- Closes the back of a welded trolley chassis and ties its two sides together. 150 a year.
- Datum: floor level and the chassis's middle.
- The side plates' inner faces are at 245 left and right, from 65 to 365 high. The deck's underside is at 365.
- Two mast cheeks, 10 thick, pass out to the rear. Their outer faces are at 111 either side and their lower edges at 245 high. The mast's foot swings out between them.
- The upright mast hooks behind this plate at 90 to 100 either side, from 230 to 245 high. The hooks press forward with up to 700 N in all.
- A brake release knob, 20 across, stands just inside, 177 left of the middle and 172 high. A hand must reach it from behind.
- Indoor use.

The plate has to brace the chassis, let the mast's foot through and give its hooks a firm edge. It is flat, so I laser-cut it from 5 mm S235, weld it in and powder coat it with the chassis.

It fills the space between the side plates, 490 wide and 300 high. A notch 222 wide and 120 deep opens its top, so the cheeks stand against the notch's sides and on its floor. The hooks land on the strip just below that floor, 1 mm inboard of the cheeks. Each load of 350 N therefore lands right beside the cheek's weld, on about 10 x 12 mm, which is 3 N/mm².

The hand hole is 100 x 95 and centred sideways on the release knob. Its corners have a radius of 20, which is kind to a wrist and leaves no sharp notch in the plate.

CAD program (build123d, mm):

```python
"""Rear plate."""

from build123d import *

CUT = Mode.SUBTRACT
PLATE = 5
STOUT = 10
SIDE_Y = 250
FLOOR_Z, DECK_Z = 65, 365
INNER_Y = SIDE_Y - PLATE
HAND_HOLE = ((-228, -128), (140, 235))  # in the rear plate, to the brake's release lever
MAST_Y = 90
CHEEK_Y = MAST_Y + STOUT + 1
CHEEK_OUT = CHEEK_Y + STOUT
CHEEK_Z = 245


def outline(points):
    """A sketch through (u, v) or (u, v, corner radius)."""
    with BuildSketch() as sketch:
        Polygon(*[p[:2] for p in points], align=None)
        for u, v, radius in [p for p in points if len(p) == 3]:
            fillet(sketch.vertices().sort_by_distance((u, v, 0))[0], radius)
    return sketch.sketch


def oblong(us, vs, radius=0):
    return [(u, v, radius) if radius else (u, v) for u, v in ((us[0], vs[0]), (us[1], vs[0]), (us[1], vs[1]), (us[0], vs[1]))]


def prism(points, height, plane=Plane.XY, mode=Mode.ADD):
    extrude(plane * outline(points), height, dir=plane.z_dir, mode=mode)


with BuildPart() as part:
    half = [(INNER_Y, FLOOR_Z), (INNER_Y, DECK_Z), (CHEEK_OUT, DECK_Z), (CHEEK_OUT, CHEEK_Z)]
    prism(half + [(-p[0], *p[1:]) for p in reversed(half)], PLATE)
    prism(oblong(*HAND_HOLE, 20), PLATE, mode=CUT)

result = part.part
```
